We need 30,000 covers a year to close the underside of a small helicopter servo, hold its circuit board up and take the heads of the case screws. Taking the centre of the underside as origin, the aluminium case above starts at z 2.7 with a 23 × 12 mm outline and has recesses at both ends, 21 mm apart over all, 10 mm wide, 3.2 mm long and 0.9 mm deep; the screws stand at (±9.9, ±4.4), 1.2 mm thick with heads 2.0 × 0.7 mm that may not stand out below. The board, 18.8 × 9.4 mm with its four corners cut off at 45°, 2.9 mm along each edge, has its lower face at z 2.2, is backed by the case at x ±5.7 along both long edges and needs 1.3 mm under it for components, and in the +x end wall a soft strain relief needs an opening 4.2 mm wide from z 0.5 to 2.7, with a flange 5.4 mm wide and 0.8 mm thick behind the wall.

A shallow tray with posts suits a straight-pull mould, and 30,000 a year pays for it. PA6-GF30 is stiff enough for a floor of 0.8 mm, which leaves 1.4 mm under the board. The walls are 1 mm thick with 0.6° of draft.

Four rests, 0.8 mm wide, rise from the floor to the board's face and reach 0.85 mm under its long edges, so they press it against the case without touching the middle.

A post round each screw carries the clamping force. It continues 0.8 mm above the rim as a spigot, chamfered at the top, which locates the cover in the recesses with 0.05 mm of play a side. At the underside the corners are stepped back 0.8 mm, so the 0.7 mm heads stay inside.

The strain relief's opening is cut down from the rim, so the core can shut it off without a slide. Behind it the posts are cut back to leave 5.5 mm for the flange.

CAD program (CadQuery, mm):

```python
"""Bottom cover."""

import math
import cadquery as cq

LENGTH = 23
WIDTH = 12
CORNER, WALL, FLOOR = 1.0, 1.0, 0.8
ROOM_L, ROOM_W, ROOM_CORNER = LENGTH - 2 * WALL, WIDTH - 2 * WALL, 0.4
DRAFT, COVE = 0.6, 0.25
PLAY = 0.05  # a side, at spigots and pockets
BOTTOM_H = 2.7
FILM_T = 0.1
BOTTOM_Z = FILM_T
MID_Z = BOTTOM_Z + BOTTOM_H
SCREW_X, SCREW_Y = 9.9, 4.4
SCREWS = [(sx * SCREW_X, sy * SCREW_Y) for sx in (-1, 1) for sy in (-1, 1)]
HEAD_SEAT, HEAD_ROOM, FOOT_ROUND = 0.8, 1.15, 0.4  # the corners of the bottom cover are stepped back for the heads
SCREW_CLEAR = 1.4
SPIGOT_H = 0.8
SPIGOT_LEAD = 0.25
MODULE = 0.3
THIRD_PINION, OUTPUT_WHEEL = 9, 29  # teeth of the servo's gears; here they only give the rests' places along x
CENTRES = MODULE * (THIRD_PINION + OUTPUT_WHEEL) / 2
OUTPUT_X = 5.7
PIN_X = OUTPUT_X - CENTRES
MOTOR_X = PIN_X - CENTRES
REBATE = 0.4
BOARD_T = 0.8
BOARD_BACK_Z = MID_Z + REBATE - FILM_T
BOARD_FACE_Z = BOARD_BACK_Z - BOARD_T
BOTTOM_POST, REST_Y, REST_W = 1.8, 3.9, 0.8
NOTCH_W, NOTCH_H = 4.2, 2.2  # all in the bottom cover, so that the servo tilts into a frame opening of 23.4
RELIEF_FLANGE = 0.8
RELIEF_LIP = 0.6


def room(post, play=0.0):
    """The inside of a case layer, with a post of that radius round each screw."""
    return (
        cq.Sketch()
        .rect(ROOM_L - 2 * play, 2 * (SCREW_Y - post - play))
        .rect(2 * (SCREW_X - post - play), ROOM_W - 2 * play)
        .clean()
        .vertices("not (>X or <X or >Y or <Y)")
        .fillet(post + play)
        .reset()
        .vertices(">X or <X or >Y or <Y")
        .fillet(ROOM_CORNER - play)
        .reset()
    )


def drafted_room(post, rim, depth):
    """That inside as a solid, from the rim's height to a depth above (+) or below (-) it."""
    end = room(post, abs(depth) * math.tan(math.radians(DRAFT)))
    return (
        cq.Workplane("XY")
        .placeSketch(
            room(post).moved(cq.Location(cq.Vector(0, 0, rim))),
            end.moved(cq.Location(cq.Vector(0, 0, rim + depth))),
        )
        .loft(ruled=True)
        .faces(">Z" if depth > 0 else "<Z")
        .edges()
        .fillet(COVE)
    )


def spigots(post):
    """Rings without their outer quarter, standing on z = 0, that carry the screw posts on into the corners of the next layer's recess."""
    block = (
        cq.Workplane("XY")
        .box(ROOM_L - 2 * PLAY, ROOM_W - 2 * PLAY, SPIGOT_H, centered=(True, True, False))
        .faces(">Z")
        .edges()
        .chamfer(SPIGOT_LEAD)
    )
    rings = cq.Workplane("XY").pushPoints(SCREWS).circle(post - PLAY).circle(SCREW_CLEAR / 2).extrude(SPIGOT_H)
    quarters = (
        cq.Workplane("XY")
        .pushPoints([(x + math.copysign(post, x), y + math.copysign(post, y)) for x, y in SCREWS])
        .rect(2 * post, 2 * post)
        .extrude(SPIGOT_H)
    )
    return rings.cut(quarters).intersect(block)


cover = (
    cq.Workplane("XY", origin=(0, 0, BOTTOM_H))
    .placeSketch(cq.Sketch().rect(LENGTH, WIDTH).vertices().fillet(CORNER).reset())
    .extrude(-BOTTOM_H, taper=DRAFT)
    .faces("<Z")
    .edges()
    .fillet(FOOT_ROUND)
    .cut(drafted_room(BOTTOM_POST, BOTTOM_H, FLOOR - BOTTOM_H))
    .union(spigots(BOTTOM_POST).translate((0, 0, BOTTOM_H)))
)

# rests that hold the board against its ledges
rests = (
    cq.Workplane("XY", origin=(0, 0, FLOOR))
    .pushPoints([(x, way * (REST_Y + ROOM_W / 2) / 2) for x in (MOTOR_X, OUTPUT_X) for way in (-1, 1)])
    .rect(REST_W, ROOM_W / 2 - REST_Y + 2 * PLAY)
    .extrude(BOARD_FACE_Z - BOTTOM_Z - FLOOR)
)
cover = cover.union(rests)

# notch for the strain relief
notch = cq.Workplane("XY", origin=(ROOM_L / 2, 0, BOTTOM_H - NOTCH_H)).box(
    2 * WALL, NOTCH_W, NOTCH_H, centered=(False, True, False)
)
cover = cover.cut(notch)

# room for its inner flange between the posts
flange_room = cq.Workplane("XY", origin=(ROOM_L / 2 - RELIEF_FLANGE, 0, FLOOR)).box(
    2 * RELIEF_FLANGE, NOTCH_W + 2 * RELIEF_LIP + 2 * PLAY, BOTTOM_H + SPIGOT_H, centered=(True, True, False)
)
flange_room = flange_room.translate((0, 0, 0))
cover = cover.cut(flange_room)

# steps for the screws' heads
steps = (
    cq.Workplane("XY")
    .pushPoints([(x + math.copysign(HEAD_ROOM, x), y + math.copysign(HEAD_ROOM, y)) for x, y in SCREWS])
    .box(4 * HEAD_ROOM, 4 * HEAD_ROOM, HEAD_SEAT, centered=(True, True, False))
    .edges("|Z")
    .fillet(HEAD_ROOM)
)
cover = cover.cut(steps)

holes = cq.Workplane("XY").pushPoints(SCREWS).circle(SCREW_CLEAR / 2).extrude(BOTTOM_H + SPIGOT_H)
result = cover.cut(holes)
```
